- Purpose: in a spring clamp for laboratory glass, this lever pulls up under the flange of a filter base while a second lever presses down on a funnel.
- Origin on the hinge axis; x towards the hand, z up, clamp closed.
- The second lever's ears are 49 mm apart inside. The hinge pin is 5 mm.
- Between this lever's own ears go a spring coil, 20 mm across and 41.2 mm long, and a 42 mm sleeve, both on the hinge axis.
- A 3.5 mm spring wire, lying crosswise about 17 mm behind the hinge, pushes the lever down with up to 200 N.
- Glass axis at x = -44; neck 44 mm, flange 58 mm. The flange's underside slopes 20° and lies 4.4 mm below the hinge at 23.75 mm radius. Lift there with 53 N, on both sides.
- The second handle starts at x = 25, z = 13 and rises at 63°. Both are grasped by one hand, at most 90 mm over the tips, with 24° of squeeze.
- Hand load 70 N, 97 mm from the hinge.
- Steam at 121 °C, splashed solvents.
- Yearly need: 5,000.

The ears have to fit between the other lever's and still hold the coil. At 48 mm over their outer faces they leave 0.5 mm a side. In 2.5 mm sheet they are 43 mm apart inside, enough for coil and sleeve.

I press the lever from aluminium 5052-H32 and anodise it. The plate passes under the coil and rises 7.8° towards the flange. Its fork has a 47.5 mm gap that widens to 54 mm past the glass axis. Without that, the rising prongs would touch first beyond the axis.

The handle turns up 44° from the plate, towards the side its skirts stand on. That gathers the rim at the knee, so the knee has a large 24 mm radius, a rim only 6.2 to 6.8 mm deep, and nearly the full width. Treated as a plain channel it carries about 100 MPa at 70 N, below the yield of about 190. Only beyond the knee does the handle narrow to 26 mm, with rims 7.5 mm deep.

CAD program (CadQuery, mm):

```python
"""Lower lever, drawn upside down with its plate level. To place it in the closed clamp, turn it 180° about x, then 7.8° about y, which raises the fork."""

import math
import cadquery as cq

EDGE_R, PLATE_Z = 5, 13
SHEET, PLAN_R = 2.5, 20
PIVOT_X = 44
FORK_TIP, FORK_W = -63, 66
FORK_GAP, PRONG_R, HANDLE_W = 47.5, 2, 26
MOUTH_W, MOUTH_L = 54, 7  # the forks widen past the glass's axis, so that both bear on that axis
HANDLE_DEPTH, RUN_OUT = 7.5, 10
HANG_D, HANG_FROM_END = 5, 14
EAR_W, EAR_PLAY, PIN_HOLE = 54, 0.5, 5.3

WIDTH = EAR_W - 2 * (SHEET + EAR_PLAY)  # over the ears
FLARE = (-40, -8)  # x between which it narrows from the fork to the ears
KNEE_X, KNEE_R = 27.5, 24
KNEE_DEPTH = 5.5  # of the corner in the rim's edge there; rounding it leaves the rim deeper
RIM_FROM = 30  # along the handle, where the rim has its full depth
WAIST = (38, 60)  # x between which it narrows to the handle
RISE = math.radians(-44)  # of the handle, from the plate
LENGTH = 107  # of the handle
END_R = 11
# the skirt's edge from the fork's tip round the ear: x, z, radius
SKIRT = [(-60, 8.5, 2), (-22, 3, 20), (-6, -7, 6), (7, -7, 6), (12, 5.5, 5)]


def outline(points, inset=0):
    """A sketch through corners (x, y), or (x, y, radius) where they are rounded, drawn in by the inset."""
    face = cq.Face.makeFromWires(cq.Wire.makePolygon([cq.Vector(*p[:2]) for p in points], close=True))
    for x, y, radius in (p for p in points if len(p) == 3):
        corner = min(face.Vertices(), key=lambda v: (v.Center() - cq.Vector(x, y)).Length)
        face = face.fillet2D(radius, [corner])
    wire = face.outerWire()
    if inset:
        wire = wire.offset2D(-inset)[0]
    return cq.Sketch().face(wire)


def on_handle(along, depth=0):
    """The (x, z) of a point so far along the handle from the knee, and so deep under its outer face."""
    return (KNEE_X + along * math.cos(RISE) + depth * math.sin(RISE),
            PLATE_Z + along * math.sin(RISE) - depth * math.cos(RISE))


def knee(depth):
    """The knee's corner and radius, so deep under the outer face."""
    return KNEE_X + depth * math.tan(RISE / 2), PLATE_Z - depth, KNEE_R - depth


def from_above(sketch):
    """A sketch seen from above, extruded through the whole height."""
    return cq.Workplane("XY", origin=(0, 0, -2 * LENGTH)).placeSketch(sketch).extrude(4 * LENGTH)


def from_side(sketch):
    """A sketch seen from the side, extruded through the whole width."""
    return cq.Workplane("XZ", origin=(0, FORK_W, 0)).placeSketch(sketch).extrude(2 * FORK_W)


def lever_form(inset):
    """The solid that a lever's sheet lies on: inset 0 gives its outside, SHEET its inside."""
    start, (end, end_z) = FORK_TIP - 5, on_handle(LENGTH + 15, inset)
    floor = min(end_z, 0) - 25
    side = [(start - 5, FORK_W / 2), (FLARE[0], FORK_W / 2, PLAN_R), (FLARE[1], WIDTH / 2, PLAN_R),
            (WAIST[0], WIDTH / 2, PLAN_R), (WAIST[1], HANDLE_W / 2, PLAN_R), (end + 5, HANDLE_W / 2)]
    plan = outline(side + [(x, -y, *r) for x, y, *r in reversed(side)], inset)
    profile = outline([(start, floor), (start, PLATE_Z - inset), knee(inset), (end, end_z), (end, floor)])
    return (
        from_above(plan)
        .intersect(from_side(profile))
        .faces().filter(lambda face: face.normalAt().z > 0.1)
        .edges().filter(lambda edge: abs(edge.Center().y) > 1)
        .fillet(EDGE_R - inset)
    )


def handle_plane(from_end):
    """On the handle's outer face, so far from its end."""
    x, z = on_handle(LENGTH - from_end)
    return cq.Plane(origin=(x, 0, z), xDir=(math.cos(RISE), 0, math.sin(RISE)),
                    normal=(-math.sin(RISE), 0, math.cos(RISE)))


# The edge of skirt and rim from the side, from the fork's tip to the handle's end
rim_edge = [(FORK_TIP, PLATE_Z - SHEET), *SKIRT, knee(KNEE_DEPTH), (*on_handle(RIM_FROM, HANDLE_DEPTH), 30),
            (*on_handle(LENGTH - RUN_OUT, HANDLE_DEPTH), 30), on_handle(LENGTH, SHEET + 0.5)]

outside, inside = lever_form(0), lever_form(SHEET)
tip = max(on_handle(LENGTH, depth)[0] for depth in (0, SHEET))

# from the side: skirts, ears, pin hole, and the handle's rim running out at its end
side_view = from_side(
    outline([(FORK_TIP, LENGTH), *rim_edge, on_handle(LENGTH, -SHEET)])
    .circle(PIN_HOLE / 2, mode="s")
)

# from above: the fork round the glass, and the handle's rounded end
handle_x, handle_y = WAIST[1] + PLAN_R, (HANDLE_W + 0.5) / 2
plan_view = (
    cq.Workplane("XY", origin=(0, 0, -2 * LENGTH))
    .moveTo(FORK_TIP, MOUTH_W / 2)
    .lineTo(-PIVOT_X - MOUTH_L, MOUTH_W / 2)
    .lineTo(-PIVOT_X, FORK_GAP / 2)
    .threePointArc((-PIVOT_X + FORK_GAP / 2, 0), (-PIVOT_X, -FORK_GAP / 2))
    .lineTo(-PIVOT_X - MOUTH_L, -MOUTH_W / 2)
    .lineTo(FORK_TIP, -MOUTH_W / 2)
    .lineTo(FORK_TIP, -FORK_W)
    .lineTo(handle_x, -FORK_W)
    .lineTo(handle_x, -handle_y)
    .lineTo(tip, -handle_y)
    .lineTo(tip, handle_y)
    .lineTo(handle_x, handle_y)
    .lineTo(handle_x, FORK_W)
    .lineTo(FORK_TIP, FORK_W)
    .close()
    .extrude(4 * LENGTH)
    .edges("|Z and >X").fillet(END_R)
    .edges("|Z").filter(lambda edge: edge.Center().x < 1 - PIVOT_X and abs(edge.Center().y) < FORK_W / 2)
    .fillet(PRONG_R)
)

hang_hole = cq.Workplane(handle_plane(HANG_FROM_END)).circle(HANG_D / 2).extrude(-HANDLE_DEPTH)

result = outside.cut(inside).intersect(side_view).intersect(plan_view).cut(hang_hole)
```
